When something goes wrong, an underwater vehicle sheds a weight from its keel and floats up. Design the weight, which must give at least 2.5 kg of lift in sea water when it leaves. It hangs on a holding magnet, 50 mm across, that stands 20 mm down from the flat floor of a shallow pocket. The pocket has round ends and measures 183 × 93 mm, with the magnet at its centre, 91.5 mm from the front end; it is about 13 mm deep at the front and runs out to nothing aft. The weight may reach 40 mm below the pocket's floor. The magnet holds 500 N on a flat steel face, and lets go with a 30 N push from a pin. Nothing may jam the fall. One per vehicle, twelve a year, plus those that are dropped.

The magnet needs steel to hold, and the weight gets lost now and then, so plain S235 flat bar is the right stuff. It is milled and painted.

The outline is 180 × 90 mm with full round ends, which leaves 1.5 mm of play all round in the pocket. That keeps it from turning but lets it fall straight. It is 32 mm thick.

A round recess 53 mm across takes the magnet, again with 1.5 mm of play, and stops the weight sliding aft where the pocket runs out. It is 19.5 mm deep, half a millimetre less than the magnet's height, so the magnet's face touches first and the weight never rests on the hull.

Less the recess, the volume is 0.42 litres: 3.3 kg in air and 2.9 kg in sea water. In air it hangs with 32 N on a magnet that holds 500 N.

CAD program (CadQuery, mm):

```python
"""Drop weight. z = 0 is its top face, which hangs 0.5 mm below the pocket's floor; y runs aft."""

import cadquery as cq

DROP_MAGNET = (50, 20)
DROP_WEIGHT, DROP_PLAY, DROP_POCKET = (90, 180, 32), 1.5, DROP_MAGNET[1] - 0.5  # 2.9 kg in water, keyed in a pocket of the keel

weight = (
    cq.Workplane("XY")
    .slot2D(DROP_WEIGHT[1], DROP_WEIGHT[0], 90)
    .extrude(-DROP_WEIGHT[2])
    .cut(cq.Workplane("XY").circle(DROP_MAGNET[0] / 2 + DROP_PLAY).extrude(-DROP_POCKET))
)

result = weight
```
